In front of the cab of our wooden toy truck sits the bonnet. Datum: the cab's front face, the deck, the centreline. The cab front is 80 mm wide, and its windscreen opening starts 68 mm up. The steering column's 6 mm hole comes out of that face 22 mm left of centre and 46 mm up, and the bonnet has to hide it.

The deck is 80 mm wide and flat up to 87 mm ahead, where a notch begins. Two 4 mm wood screws come up through it on the centreline, 20 and 44 mm ahead, and stand 22 mm proud.

It should taper and fall towards the radiator, as bonnets did in the 1920s. Someone will pick the truck up by it: 46 N, centred about 200 mm behind the datum. Humidity swings between 30 and 65%, and the deck does not move with it. 250 a year.

A plain block suits 250 a year better than a hollow bonnet glued from five thin boards. It is beech with the grain running forward, 85 mm long, so it ends 2 mm before the notch.

At the cab it is 72 mm wide and 59 mm high. That covers the column's hole and stays 9 mm below the windscreen. At the radiator it is 40 mm wide and 44 mm high. All faces are flat, so the flanks are routed square to the board and the top is cut with the block on an angle plate.

Solid beech 72 mm wide can move by about 1.3 mm across over the year, while the deck stays still. Glue would fight that movement. The two screws sit on the centreline, so the block can swell to both sides, and they alone hold it. Lifting the truck level, 46 N x 285 mm about the bonnet's front edge, pulls the rear one with about 145 N. Their 2.8 mm pilots are 24 mm deep and drilled in a jig. Then it is painted.

The model, in FreeCAD:

```python
"""Bonnet."""

import FreeCAD as App
import Part
from FreeCAD import Vector

PILOT_D = 2.8
BONNET_SCREWS, BONNET_PILOT_DEPTH = [(20, 0), (44, 0)], 24
BONNET_L = 85
BONNET_H = (59, 44)
BONNET_W = (72, 40)

sections = []
for x, w, h in zip((0, BONNET_L), BONNET_W, BONNET_H):
    sections.append(
        Part.makePolygon(
            [
                Vector(x, -w / 2, 0),
                Vector(x, w / 2, 0),
                Vector(x, w / 2, h),
                Vector(x, -w / 2, h),
                Vector(x, -w / 2, 0),
            ]
        )
    )
bonnet = Part.makeLoft(sections, True, True)
pilots = [
    Part.makeCylinder(PILOT_D / 2, BONNET_PILOT_DEPTH, Vector(x, y, 0))
    for x, y in BONNET_SCREWS
]

result = bonnet.cut(pilots)
Part.show(result)
```
